If the carriage of a tube cutting machine overruns its stroke, it meets two rubber buffers at either end. Each buffer needs a firm stop on the bed beam.

- Buffer: 40 mm in diameter, 30 mm long, with an M8 x 20 stud. Its axis runs level, 76 mm above the beam's top.
- Load: the feed drive can push with 6,550 N, shared by the two buffers of one end.
- Seat: the beam's top, flat over 128 mm of its width.
- Room: a rail's pad begins 50 mm in front of the face that the buffer bears on, and a cable bridge 58 mm behind that face. A cover roofs the place 118 mm above the beam.
- The same piece must serve left and right, front and back.
- 800 a year.

Each stop is a short post, loaded near its top by 6,550 / 2 = 3,275 N. A solid 50 mm square bar of S235 takes that without gussets: 3,275 x 76 / (50³/6) = 12 N/mm² at its foot. Sawing is the only shaping it needs.

- The 50 mm face backs the whole 40 mm buffer, with 5 mm to spare at each side.
- At 100 mm high the block reaches 4 mm above the buffer's rim and stays 18 mm under the cover.
- Its depth of 50 mm leaves 8 mm to the cable bridge.
- The M8 hole is blind and about 24 mm deep, so the 20 mm stud can't bottom before the buffer seats.

The hole lies in the middle of the width, so one piece fits all four places. The block is tapped in a jig, welded to the beam, and relieved and painted with the bed.

The part in CadQuery (millimetres):

```python
"""Stop block."""

import cadquery as cq

PITCH = {8: 1.25}
BUFFER_STUD = (8, 20)  # diameter, length
STOP_T = 50
STOP_AXIS = 76


def tap_depth(d, length):
    """Depth of tapped holes, to three pitches past the screws' tips."""
    return length + 3 * PITCH[d]


stop = (
    cq.Workplane("XY", origin=(-STOP_T, 0, 0))
    .box(STOP_T, 2 * 25, STOP_AXIS + 24, centered=(False, True, False))
    .faces(">X")
    .workplane(origin=(0, 0, STOP_AXIS))
    .hole(BUFFER_STUD[0], tap_depth(*BUFFER_STUD))
)

result = stop
```
